Job: hold a 750 W servo motor across a robot's lower arm, and let it slide to tension its belt.

Origin at the motor's axis, x up the arm. The driven pulley lies at x = -151, y = -36.5. Motor: 70 mm pilot, four M5 on a 90 mm circle at 45°, flange 7 mm thick, screws 12 mm long. The arm has M4 threads at (-47, ±30) and (49, ±37); the screws have 8 mm captive washers. They must be loosened with the belt in place.

The plate lies in a milled pocket with side walls at y = ±42.5 and a lower wall at x = -57. Above, another motor's plate, 61 mm wide, reaches down to x = 44 in the middle; its wider part ends at x = 60.8, above the corners. It too slides 2 mm either way.

The motor weighs 3.1 kg and pulls the belt with 79 N rated, up to three times that for a second. It needs 2 mm of travel either way. Dry, under a cover. Quantity: 3,000 a year.

A slotted flat plate is quickest by laser from S235, with the motor threads tapped and the whole zinc-plated.

- At 5 mm it gives the M5 screws one diameter of thread, and they end flush: 7 + 5 = 12 mm.
- It is 84 mm wide in the 85 mm pocket and clears each wall by 0.5 mm. The slots leave only 0.25 mm on either side of the M4 screws, so the screws keep it square as it slides. Its lower edge at x = -55 leaves the 2 mm of travel.
- Slots of 4.5 mm run along x, close to the belt's direction, so nearly all the travel goes into tension.
- The upper edge has a notch back to x = 39.5, 63 mm wide, which the other motor's plate enters. The two corners beside it end at x = 56.5 and carry the upper slots.
- Between the notch and the 70.3 mm pilot hole a web of over 4 mm remains.
- The two plates stay clear if both slide 2 mm toward each other: that takes 4 mm, and there are 4.5 mm at the notch and 4.3 mm at the corners. With the notch at x = 41 and the corners at x = 57.2 there would be only 3 mm and 3.6 mm, and the plates would collide.

CAD program (CadQuery, mm):

```python
"""Shoulder motor plate."""

import math
import cadquery as cq

clear = 4.5
pilot, pcd, m, n, t = 70, 90, 5, 4, 5

ARM_PLATE_SCREWS = [(-30, -47), (30, -47), (-37, 49), (37, 49)]  # all lie clear of the belts


def arcs(wheels):
    """Start, middle and end of each arc of a band drawn anticlockwise round wheels (x, y, r); a negative r is a hollow."""
    leaves = [
        math.atan2(by - ay, bx - ax) - math.acos((ra - rb) / math.hypot(bx - ax, by - ay))
        for (ax, ay, ra), (bx, by, rb) in zip(wheels, wheels[1:] + wheels[:1])
    ]
    found = []
    for (x, y, r), start, end in zip(wheels, leaves[-1:] + leaves, leaves):
        sweep_by = (end - start) % math.tau if r > 0 else -((start - end) % math.tau)
        found.append([(x + r * math.cos(a), y + r * math.sin(a)) for a in (start, start + sweep_by / 2, end)])
    return found


def outline(wheels):
    bends = arcs(wheels)
    band = cq.Workplane("XY").moveTo(*bends[0][0]).threePointArc(*bends[0][1:])
    for start, middle, end in bends[1:]:
        band = band.lineTo(*start).threePointArc(middle, end)
    return band.close()


# Notch and corners stand back so far that this plate and the one above can each slide 2 mm toward the other
edge = [(51.3, -36.8, 5.2), (42.5, -28.5, -3), (42.5, 28.5, -3), (51.3, 36.8, 5.2), (-48, 35, 7), (-48, -35, 7)]

plate = outline(edge).extrude(t).faces(">Z").workplane(origin=(0, 0, t)).hole(pilot + 0.3)

# Slots in which the motor plate slides to tighten its belt
plate = plate.pushPoints([(v, u) for u, v in ARM_PLATE_SCREWS]).slot2D(4 + clear, clear).cutThruAll()

# motor threads
plate = plate.polarArray(pcd / 2, 45, 360, n).hole(m)

result = plate
```
